Every servo motor must show its type, voltage, current, torque and serial number for as long as it is in use.

- The plate goes on top of a painted aluminium frame. The smooth strip there is 57.8 mm wide between cooling grooves.
- Along the motor, 38 mm are free between the front flange's joint and the connector box.
- The text is printed on later and needs a flat, smooth face.
- The frame gets hot, up to about 110 °C, and is wiped with oily rags.
- No holes may be made in the frame, which is sealed.
- No sharp corners that lift or catch a cloth.
- 6,000 a year.

Heat and oil rule out a paper label, and a sealed frame rules out rivets. I take a glued plate of soft aluminium 1050-H14, blanked from strip in one stroke.

It measures 19 × 33 mm, with the long side across the motor. That leaves 12.4 mm of smooth frame on each side before the grooves, and 19 mm to share lengthwise, so it can be placed by eye without touching the box or the flange joint. At 0.3 mm it lies down flat on the frame and offers a cloth almost no edge. The corners are rounded to 1 mm for the same reason. With no holes, the whole back is available for the adhesive.

The part in build123d (millimetres):

```python
"""Rating plate."""

from math import radians, sin, tan
from build123d import *

LABEL_L = 19
LABEL_W = 33
LABEL_T = 0.3


def corners(length, width):
    return [(x * length / 2, y * width / 2) for x, y in ((1, 1), (-1, 1), (-1, -1), (1, -1))]


def figure(points, plane=Plane.XY):
    """A polygon through (u, v) or (u, v, corner radius)."""
    bends = []
    for before, corner, after in zip([points[-1], *points], points, [*points[1:], points[0]]):
        at = Vector(corner[:2])
        back, on = (Vector(before[:2]) - at).normalized(), (Vector(after[:2]) - at).normalized()
        half, radius = radians(back.get_angle(on)) / 2, sum(corner[2:])
        bends.append([at + back * (radius / tan(half)), at + (back + on).normalized() * (radius / sin(half) - radius), at + on * (radius / tan(half))] if radius else [at])
    edges = [Edge.make_three_point_arc(*bend) for bend in bends if len(bend) == 3]
    edges += [Edge.make_line(one[-1], other[0]) for one, other in zip(bends, [*bends[1:], bends[0]]) if (one[-1] - other[0]).length > 1e-6]
    face = Face(Wire.combine(edges)[0])
    return plane * (face if face.normal_at().Z > 0 else -face)


def rounded(length, width, radius, plane=Plane.XY, centre=(0, 0)):
    return figure([(centre[0] + u, centre[1] + v, radius) for u, v in corners(length, width)], plane)


with BuildPart() as plate:
    extrude(rounded(LABEL_L, LABEL_W, 1), amount=LABEL_T)

result = plate.part
```
